A ring core is clamped over the centre of a turning gear, and I need the support that carries the clamp. Datum: the ring's axis is x = 0, the gear's top face z = 0, and the support stands on the negative x side.

The clamp's base plate is 38 mm wide and lies at z = 67, from x = -88 inward. Two M4 screws come down through it at x = -80, y = ±15, and reach 8 mm below it. The gear offers M5 threads at x = -102, y = ±11, and two 8 mm dowels at x = -78, y = ±12 that stand 8 mm proud. Its teeth begin at a radius of 118 mm; stay inside them.

The wire pulls the ring down at x = 0 with 270 N, for moments 810 N. The clamp must not shift sideways. Quantity: 120 a year.

The pull acts well in front of the support, so the job is to resist tipping. About the foot's front edge at x = -66, 270 N x 66 mm is held by the screws 36 mm behind it: 495 N, or 250 N a screw. M5 takes that easily, and three times as much at the peak.

I mill it from one block of aluminium, 38 mm wide like the clamp. The 10 mm foot runs back to x = -112 to give the screws their lever. The upright is 30 mm deep at the top, and its front leans 8 mm forward from the foot, which shortens the clamp's overhang to 58 mm. A 7 mm radius joins upright and foot behind.

The dowel holes are reamed together with the gear, so the support returns to its place after removal. They are 8 mm for 10 mm of depth, then slightly narrower.

CAD program (build123d, mm):

```python
"""Clamp pedestal. Here the gear's top face lies at z = 46, so heights are 46 more than in the brief; x and y are the same."""

import math
from collections import namedtuple
from build123d import *

PX = (1, 0, 0)
PY = (0, 1, 0)
NY = (0, -1, 0)
PZ = (0, 0, 1)
CUT = Mode.SUBTRACT
LOW = (Align.CENTER, Align.CENTER, Align.MIN)
SIDES = (-1, 1)
PITCH = {3: 0.5, 4: 0.7, 5: 0.8, 6: 1, 8: 1.25, 16: 2}  # ISO 261, coarse
CLEARANCE = {3: 3.4, 4: 4.5, 5: 5.5, 6: 6.6, 8: 9}  # ISO 273, medium
COUNTERBORE = {3: 6.5, 4: 8, 5: 10, 6: 11, 8: 15}
Bolts = namedtuple("Bolts", "size length grip way points head", defaults=["Cap"])


def facing(at, way, x=None):
    """The place at that point whose z axis points along way."""
    return Location(Plane(Vector(at), x_dir=x or (PY if abs(Vector(way).X) > 0.9 else PX), z_dir=way))


def shifted(bolts, place):
    """The same joint, in the coordinates of the unit in which its own unit stands at that place."""
    way = (place * Pos(bolts.way)).position - place.position
    return bolts._replace(way=tuple(way), points=[tuple((place * Pos(p)).position) for p in bolts.points])


def boss(d, points, way, length, mode=Mode.ADD):
    with Locations(*[facing(p, way) for p in points]):
        Cylinder(d / 2, length, align=LOW, mode=mode)


def bore(d, points, way, length):
    boss(d, points, way, length, CUT)


def profile(axis, span, corners, mode=Mode.ADD):
    """Sketches the corners (u, v, and a radius if rounded) square to the axis and extrudes them over the span."""
    plane, way = {"x": (Plane.YZ.offset(span[0]), PX), "y": (Plane.XZ.offset(-span[0]), PY), "z": (Plane.XY.offset(span[0]), PZ)}[axis]
    with BuildSketch(plane) as outline:
        Polygon(*[c[:2] for c in corners], align=None)
        for u, v, radius in (c for c in corners if len(c) == 3):
            fillet(outline.vertices().sort_by_distance((u, v, 0))[0], radius)
    extrude(outline.sketch, span[1] - span[0], dir=way, mode=mode)


def clear(bolts, sunk=0):
    """Clearance holes through the grip, counterbored so deep beyond it."""
    bore(CLEARANCE[bolts.size], bolts.points, bolts.way, bolts.grip)
    if sunk:
        bore(COUNTERBORE[bolts.size], [Vector(p) + Vector(bolts.way) * bolts.grip for p in bolts.points], bolts.way, sunk)


def tap(bolts, through=0):
    """Tapped holes through that thickness, or blind: threaded 2 pitches past the screw and drilled 2 more."""
    pitch, inward = PITCH[bolts.size], -Vector(bolts.way)
    depth = through or math.ceil(2 * (bolts.length - bolts.grip + 2 * pitch)) / 2
    bore(bolts.size, bolts.points, inward, depth)
    if not through:
        bore(bolts.size - pitch, bolts.points, inward, depth + 2 * pitch)


SMALL_DOWEL_D = 8
Grip = namedtuple("Grip", "thick length face high stroke force screw holes bolt_x bolt_z")  # face, high, stroke, force, screw and holes are a jaw's
GRIPPERS = {
    "Gripper": Grip(24, 45, 11, 8, 3, 34, 3, [(-3.5, 4), (3.5, 4)], 12, -32),
    "Clamp gripper": Grip(30, 50, 12, 20, 6, 120, 4, [(0, 6), (0, 15)], 15, -24),
}
GRIPPER_W = 38
HAND_GRIP, CLAMP_GRIP = GRIPPERS.values()


def through_bolts(g, length=0, packing=0):
    return Bolts(4, length, g.thick + packing, NY, [(s * g.bolt_x, g.thick / 2 + packing, g.bolt_z) for s in SIDES])


RING_Z = 140
GEAR_Z = (36, 46)
PEDESTAL_DOWELS = [(-78, s * 12, GEAR_Z[1]) for s in SIDES]
PEDESTAL_BOLTS = Bolts(5, 20, 10, PZ, [(-102, s * 11, GEAR_Z[1]) for s in SIDES])
CLAMP_X = -56
REST_T = 12
RING_CLAMP = facing((CLAMP_X, 0, RING_Z), PX, NY)
RING_CLAMP_BOLTS = through_bolts(CLAMP_GRIP, 50, REST_T)

foot, top = GEAR_Z[1] + PEDESTAL_BOLTS.grip, RING_Z - CLAMP_GRIP.thick / 2 - REST_T
with BuildPart() as pedestal:
    profile("y", (-GRIPPER_W / 2, GRIPPER_W / 2), [(-112, GEAR_Z[1]), (-66, GEAR_Z[1]), (CLAMP_X - 2, top - 20), (CLAMP_X - 2, top), (-88, top), (-88, foot, 7), (-112, foot)])
    clear(PEDESTAL_BOLTS)
    bore(SMALL_DOWEL_D, PEDESTAL_DOWELS, PZ, SMALL_DOWEL_D + 2)
    bore(SMALL_DOWEL_D - 0.2, PEDESTAL_DOWELS, PZ, SMALL_DOWEL_D + 4)
    tap(shifted(RING_CLAMP_BOLTS, RING_CLAMP))

result = pedestal.part
```
